In each end of an air cylinder a rubber flap lets supply air in and blocks it on the way out. We need the seat for that flap, 8,000 a year. It sits in a 32 mm pocket whose flat floor is the datum. The floor has a 22 mm hole in the middle, and 3.5 mm air drillings enter it at radii of 14.2 and 14.6 mm, leaning up to 18 degrees. The flap lies 5.7 mm above the floor and covers the ring between 23.4 and 30 mm diameter. A 22 mm boss on the piston passes through the centre. Exhaust air presses toward the floor with up to 1.0 MPa, and must not leak from the centre to the drillings.

One turned piece does both jobs: a 2 mm rim carries the flap, and a hub stands on the floor and walls off the centre. It is cut from thick 6061 tube, which wastes less metal than solid bar. The space round the hub is a gallery that joins all the drillings.

The hub is 24.6 mm outside, just inside the nearest drilling, and 22.8 mm inside, 0.4 mm clear of the boss all round. At 1.0 MPa the air presses on 396 mm², so the hub's 67 mm² end carries about 6 MPa. That load also keeps it tight on the floor.

Twelve 1.8 mm holes on a 27.2 mm circle give 30 mm², three times one 3.5 mm drilling, so the plate doesn't throttle the supply. Small holes also give the rubber little to sag into. The rim is 0.06 mm oversize and presses into the pocket, with a chamfer on its leading edge.

The part in FreeCAD (millimetres):

```python
"""Check plate. Its origin lies on the face that carries the flap, and z runs toward the pocket's floor, which the hub meets at 5.7."""

import math

import FreeCAD as App
import Part
from FreeCAD import Vector

POCKET_D = 32
CHECK_BORE, CHECK_HUB_D, CHECK_T, CHECK_L, CHECK_PRESS = 22.8, 24.6, 2, 5.7, 0.06
CHECK_HOLE_D, CHECK_HOLE_R, CHECK_HOLES = 1.8, 13.6, 12


def section(points):
    """Half a section through (diameter, z), to be revolved about the z axis."""
    corners = [Vector(d / 2, 0, z) for d, z in points]
    return Part.Face(Part.makePolygon(corners + corners[:1]))


CHECK_PLATE = [(POCKET_D + CHECK_PRESS, 0), (POCKET_D + CHECK_PRESS, CHECK_T - 0.4), (POCKET_D - 0.4, CHECK_T), (CHECK_HUB_D, CHECK_T), (CHECK_HUB_D, CHECK_L)]

plate = section([(CHECK_BORE, 0), *CHECK_PLATE, (CHECK_BORE, CHECK_L)]).revolve(Vector(0, 0, 0), Vector(0, 0, 1), 360)

holes = []
for i in range(CHECK_HOLES):
    angle = 2 * math.pi * i / CHECK_HOLES
    position = Vector(CHECK_HOLE_R * math.cos(angle), CHECK_HOLE_R * math.sin(angle), -1)
    holes.append(Part.makeCylinder(CHECK_HOLE_D / 2, CHECK_T + 2, position))

result = plate.cut(holes)
Part.show(result)
```
